- Outlet of a pool cleaner's jet; the owner turns it by hand, 90 degrees each way, to steer.
- Datum: floor of the duct's socket on the jet's axis; z outward, y up.
- Socket: 62.1 across, 12 deep, round a 55 mm waterway. An O-ring, 58 x 2, lies near its floor.
- Centre boss: 6 across, ends at z 11.7, takes a screw with a 9 mm washer.
- The socket's rim stands up to z 17 over the top 177 degrees, between radius 31.9 and 33.3.
- Hood hole round the collar: 81.6.
- A flap hangs on a 3 x 35 pin at y -27.5, z 57.5. Its ears are 24.6 apart and its back lies at z 53.5. Its radius is 34.5 about the jet's axis, and it must stop at 45 degrees.
- Blades spin 9.4 behind the datum; no finger may reach them.
- Sun, chlorine; 40,000 a year.

The owner grips this part, so it is 80 across with 16 scallops round the rim, and moulded in ASA for the sun.

An inner tube turns in the socket and squeezes the O-ring, whose friction keeps the setting. The screw and washer sit in a central well and hold the collar with 0.2 of play, so the guard comes off only with a tool. A rib 1.6 wide runs in the 183 degree gap of the socket's rim. It stops the collar at 90 degrees each way and lets it go on only with the hinge in the lower half.

The guard is a ring and six spokes, 6 deep. No gap is wider than 10 across, and the blades lie 57 behind it.

The flap shuts on a flat seat at z 53.5 with a straight lower edge. One knuckle, 24 wide, holds the pin, and its upper face stops the open flap. Two pins in the tool form the hinge's holes.

CAD program (build123d, mm):

```python
"""Nozzle collar."""

from functools import cache
from math import cos, radians, sin, tan
from build123d import *

WALL = 2.5
CORNER_R, ROOT_R = WALL / 2, 0.6  # inside corners between walls, and at the roots of ribs and in O-ring seats
SMALL_BOSS = 6
NOZZLE_X = 184
COLLAR_R = 40
COLLAR_IN = 35.5
FLUTES = 16
SOCKET_X = 124
SOCKET_L = 12
BORE_R = 27.5
SOCKET_R = 31.05
COLLAR_L, SKIRT_Z, SKIRT_IN = NOZZLE_X - SOCKET_X, 3, COLLAR_R - 1.85
FLAP_SEAT = COLLAR_L - 6.5
FLAP_T = 2.5
FLAP_OPEN = 45
GUARD_R, GUARD_T, GUARD_H = 17, 1.6, 6  # no gap is over 10, and the blades are over 55 behind it
HINGE_DROP, HINGE_OUT, KNUCKLE_L, FLAP_NOTCH, FLAP_PIN = 27.5, 4, 24, 6.5, (3, 35)  # one tall knuckle is both hinge and stop
KNUCKLE_TOP = FLAP_SEAT + HINGE_OUT + 4.6  # overlaps the open flap by 1
HUB_Z = 9
HUB_BORE = 9.6
HUB_WALL = 1.6
STOP_RIB = 1.6


def outline(plane, *points):
    """A closed outline on a plane; a point's third number rounds that corner."""
    with BuildSketch(plane) as sketch:
        with BuildLine():
            Polyline(*[point[:2] for point in points], close=True)
        make_face()
        for u, v, radius in [point for point in points if len(point) == 3]:
            fillet(sketch.vertices().sort_by_distance((u, v, 0))[0], radius)
    return sketch.sketch


def block(length, width, base, top, draft=1.0, radius=0.0):
    """A block that has its size at base and narrows toward top."""
    lean = abs(top - base) * tan(radians(draft))
    with BuildPart() as part:
        for z, less in ((base, 0), (top, lean)):
            with BuildSketch(Plane.XY.offset(z)):
                if radius:
                    RectangleRounded(length - 2 * less, width - 2 * less, radius - less)
                else:
                    Rectangle(length - 2 * less, width - 2 * less)
        loft(ruled=True)
    return part.part


@cache
def make_collar():
    """Origin on the floor of the duct's socket."""
    tube, web = SOCKET_R - 0.15, FLAP_SEAT - WALL
    knuckle = FLAP_NOTCH * cos(radians(FLAP_OPEN)) + (HINGE_OUT - FLAP_T) * sin(radians(FLAP_OPEN))  # the open flap lands on it
    with BuildPart() as collar:
        revolve(outline(Plane.XZ, (BORE_R + 0.35, 0.3), (tube - 2, 0.3), (tube - 1.5, 0.9), (tube - 1.45, 3.3, ROOT_R), (tube - 0.3, 3.3), (tube, 3.8), (tube + 0.6, web, CORNER_R),
                        (SKIRT_IN - 0.6, web, CORNER_R), (SKIRT_IN, SKIRT_Z + 1), (SKIRT_IN + 0.7, SKIRT_Z), (COLLAR_R + 0.6, SKIRT_Z),
                        (COLLAR_R, COLLAR_L - 1), (COLLAR_R - 1, COLLAR_L), (COLLAR_IN + 0.2, COLLAR_L), (COLLAR_IN, FLAP_SEAT, ROOT_R), (BORE_R - 0.3, FLAP_SEAT)), Axis.Z)
        inner, outer, low = GUARD_R - GUARD_T / 2, GUARD_R + GUARD_T / 2, FLAP_SEAT - GUARD_H  # finger guard
        revolve(outline(Plane.XZ, (inner, FLAP_SEAT), (inner + 0.1, low), (outer - 0.1, low), (outer, FLAP_SEAT)), Axis.Z)
        with PolarLocations((BORE_R + HUB_BORE / 2) / 2 + 1, 6):
            add(block(BORE_R - HUB_BORE / 2 - 0.4, GUARD_T, FLAP_SEAT, low))
        r, lean, hole = HUB_BORE / 2, 0.4, SMALL_BOSS / 2 + 0.2  # a screw and washer in this well keep it on, so the guard comes off only with a screwdriver
        revolve(outline(Plane.XZ, (hole + 0.4, HUB_Z), (r + HUB_WALL, HUB_Z), (r + HUB_WALL + lean, FLAP_SEAT), (r + lean, FLAP_SEAT), (r, HUB_Z + WALL), (hole, HUB_Z + WALL), (hole, HUB_Z + 0.5)), Axis.Z)
        with Locations((0, -(tube + SKIRT_IN) / 2)):  # stop rib
            add(block(STOP_RIB, SKIRT_IN - tube + 1.5, SOCKET_L + 0.5, web + 1, -0.5))
        fillet([edge for edge in collar.edges(Select.NEW) if edge.center().Z > SOCKET_L + 1], ROOT_R)
        with BuildSketch(Plane.XY.offset(web)):  # the seat's straight lower edge
            Circle(BORE_R + 1)
            with Locations((0, FLAP_NOTCH + 2 - HINGE_DROP)):
                Rectangle(80, 80, align=(Align.CENTER, Align.MIN), mode=Mode.SUBTRACT)
        extrude(amount=WALL)
        with BuildPart():
            with Locations((0, knuckle - HINGE_DROP - 7.93)):
                add(block(KNUCKLE_L, 16, FLAP_SEAT, KNUCKLE_TOP, 0.6))
            Cylinder(COLLAR_IN + 2, 4 * COLLAR_L, mode=Mode.INTERSECT)
            with Locations((0, -HINGE_DROP - 5)):
                add(block(KNUCKLE_L - 5, 4.6, KNUCKLE_TOP, FLAP_SEAT), mode=Mode.SUBTRACT)
        with PolarLocations(COLLAR_R + 5, FLUTES, start_angle=180 / FLUTES), Locations((0, 0, COLLAR_L)):
            Cylinder(6.4, 100, rotation=(0, -1.8, 0), mode=Mode.SUBTRACT)
        with Locations((0, -HINGE_DROP, FLAP_SEAT + HINGE_OUT)):
            Cylinder(FLAP_PIN[0] / 2, KNUCKLE_L + 2, rotation=(0, 90, 0), mode=Mode.SUBTRACT)
            with GridLocations(2 * (FLAP_PIN[1] / 2 + 10), 0, 2, 1):  # the pin's way in and out
                Cylinder(FLAP_PIN[0] / 2 + 0.15, 24, rotation=(0, 90, 0), mode=Mode.SUBTRACT)
    return collar.part


result = make_collar()
```
